The rear of a robot joint is open for its electronics and needs a removable cover. Heights are from the housing's end face, in mm.

- Housing: Ø150 outside, Ø126 bore, with three M4 threads on a radius of 68. The screws are 20 long.
- Gasket: a flat rubber ring, Ø129.4 to Ø149.4, 1 thick, to be squeezed to 0.8 and no further.
- Inside: boards and wires rise to 23, within Ø116.
- Heat: the power switches pass theirs on through a 15 × 20 block that is bonded to the cover's inner face.
- People work beside the arm, so there must be no sharp edges and no screw heads standing out.
- Dusty hall; opened for service.

Yearly need: 600.

Heat and touch decide this part: aluminium carries the switches' heat to the air, and a round, smooth shape is safe beside people. It is turned from 6061 on both sides, then drilled, notched and coated. The spigot, the land and the spot for the heat block are masked and stay bare.

A Ø125.8 spigot centres it in the bore. Beside the spigot, a narrow land rests metal on metal on the housing. It stands 0.8 mm proud of the gasket's face, so the screws can't crush the rubber further.

The inside is 23.8 mm high above the housing and Ø122 wide, enough for the wires. Outside, the cap tapers from Ø150 to Ø138 with a 4 mm round at the top. The end face is dished by 2 mm and is 2 mm thick there, a short way for the heat.

The three screws sit 10.8 mm up in notches 8 mm wide that open to the side. The heads stay within the outline, and about 9 mm of each screw reaches into the housing.

The lower rim at Ø150 and the edges of the notches would be sharp to a hand beside the arm if they were left square, which the brief forbids. The rim has a turned chamfer of 0.5 mm. The face on the gasket thus ends at Ø149, and only the rubber's outermost 0.2 mm isn't fully squeezed. The notches' edges run over the round at the top, so they are broken by 0.5 mm by hand, after milling and before the cap is coated. The model draws them square.

The model, in build123d:

```python
"""Large cap. z = 0 is its face on the squeezed gasket, 0.8 above the housing's end face; +z points away from the housing."""

from functools import cache
from build123d import *

CLEAR = {2.5: 2.9, 3: 3.4, 4: 4.5, 5: 5.5, 6: 6.6, 8: 9, 10: 11}
COUNTERBORE = {2.5: 5, 3: 6, 4: 8, 5: 10, 6: 11, 8: 14}


class LARGE:
    """Base, shoulder and elbow."""
    name = "Large"
    r, face, rear = 75, 90, 77  # barrel; output plane and cap seam from the branch's axis
    branch_r, branch, blend = 73, 90, 2.5
    band, band_t, band_grip, band_wall = 14.5, 1.5, 1, 2.5
    cap, cap_r, cap_wall, cap_round, cap_dish = 27, 69, 4, 4, 2
    cap_screw, cap_screw_r, cap_seat = (4, 20), 68, 10
    lip, lip_r, cap_land, pilot_wall = 16, 63, 1.5, 2
    wall, throat_r, rib = 4, 60, (1, 7)
    spigot_r, socket, ring_screw, ring_screws, ring_at, key, key_at = 65, 14, (5, 16), 10, 7.5, (6, 12), 5
    land_r, pocket_r, web, flange_rear, seal = 63, 56, -92, -82, 6
    out_ring, out_r, out_screw, out_screws, out_screw_r = (-84, -64), 55.5, (10, 20), 8, 27.5  # size 32 strain wave unit
    race, race_r, roller = -67, 61.3, 4.9  # its crossed rollers
    case, case_r, rim, bore_r = (-80, -40), 55, (-76, -62), 71
    rim_screw, rim_screws, rim_screw_r, shelf, shelf_r = (5, 25), 12, 66, -48, 57
    ratio, spline, pitch_r, recess_r = 120, -26, 40.6, 44
    plate, can_r, can_floor, can_rear, can_screw, can_screw_r = 5, 48, 25, 35, (4, 18), 51.5
    stator_r, stack, turns, rotor_r, rotor_bore = 45, (-11, 18), 6, 28.5, 16
    bearing, bearing_size, front_bearing, rear_bearing = "6805", (25, 37, 7), -22.5, 24
    tube_bearing, tube_bearing_size, gear_seal, motor_seal = "6703", (17, 23, 4), (22, 28, 4), (25, 32, 4)
    shaft_bore, flat, tube_r, tube_wall = 9.5, 0.8, 9, 2
    brake_r, brake_rear, brake_screw, brake_screw_r, lining_r, spacer_r = 47, 52, (4, 25), 41, 35, 31
    disc_r, track_r, neck_r, neck_screw = (13, 22.5), 18.4, 12.5, 79.5  # encoder discs with 32 pole pairs, poles 2 wide
    board_r, plug_r, plug, plug_hole, pole_pitch, bus_pitch = 52, 45, (6.2, 15), 4, 6.8, 6.8
    wire, spread, cable_r, post = 3.3, 2.8, 53, 16  # 4 mm2 in PTFE
    motor_lead, lead_pitch, lead_r, lead_slot, lead_slot_r = 3.3, 5.4, 40.5, (24, 10), 38
    heat_block, heat_r = (15, 20), 25.6
    chamfer = 0.5


GASKET = 0.8
CAP_PILOT = 3.3
DOWN = (Align.CENTER, Align.CENTER, Align.MAX)
FLIP = Rot(180, 0, 0)
CUT = Mode.SUBTRACT


def bolt_circle(r, count, z, start=0, flip=False):
    """Seats on a circle; each one's z points out of the hole."""
    return [Rot(0, 0, start + 360 * k / count) * Pos(r, 0, z) * (FLIP if flip else Location()) for k in range(count)]


def half_section(*corners):
    """Half of a round piece, from corners (r, z); a third number is a chamfer or, if negative, a fillet."""
    with BuildSketch(Plane.XZ) as sketch:
        Polygon(*[c[:2] for c in corners], align=None)
        for r, z, size in [c for c in corners if len(c) == 3]:
            corner = sketch.vertices().sort_by_distance((r, z, 0))[0]
            chamfer(corner, size) if size > 0 else fillet(corner, -size)
    return sketch.sketch


def drill(seats, d, depth, above=0):
    with Locations(*[seat * Pos(0, 0, above) for seat in seats]):
        Cylinder(d / 2, depth + above, align=DOWN, mode=CUT)


def counterbore(seats, d, depth, above):
    """Clearance holes under seats for cap screws, with room for the heads above them."""
    drill(seats, CLEAR[d], depth)
    drill(seats, COUNTERBORE[d], 0, above)


def cap_section(j):
    """The land beside the pilot seats on the housing, and leaves the gasket its room."""
    pilot, inner, land, face = j.lip_r - 0.1, j.lip_r - j.pilot_wall, j.lip_r + j.cap_land, j.cap_r - 1.5 * j.cap_round
    return half_section((0, j.cap - j.cap_wall), (inner, j.cap - j.cap_wall, -2), (inner, -CAP_PILOT), (pilot, -CAP_PILOT, j.chamfer), (pilot, -GASKET), (land, -GASKET), (land, 0),
                        (j.r, 0, j.chamfer), (j.r, 4), (j.cap_r, j.cap, -j.cap_round), (face, j.cap), (face - 2 * j.cap_dish, j.cap - j.cap_dish), (0, j.cap - j.cap_dish))


def cap_seats(j):
    """The first lies toward +x, where the housing's side branch is."""
    return bolt_circle(j.cap_screw_r, 3, j.cap_seat)


@cache
def make_cap(j):
    with BuildPart() as part:
        revolve(cap_section(j), Axis.Z)
        counterbore(cap_seats(j), j.cap_screw[0], j.cap_seat, j.cap)
        with Locations(*cap_seats(j)):  # the notches' edges are drawn square, and broken by 0.5 by hand before coating
            Box(j.r - j.cap_screw_r, COUNTERBORE[j.cap_screw[0]], j.cap, align=(Align.MIN, Align.CENTER, Align.MIN), mode=CUT)
    return part.part


result = make_cap(LARGE)
```
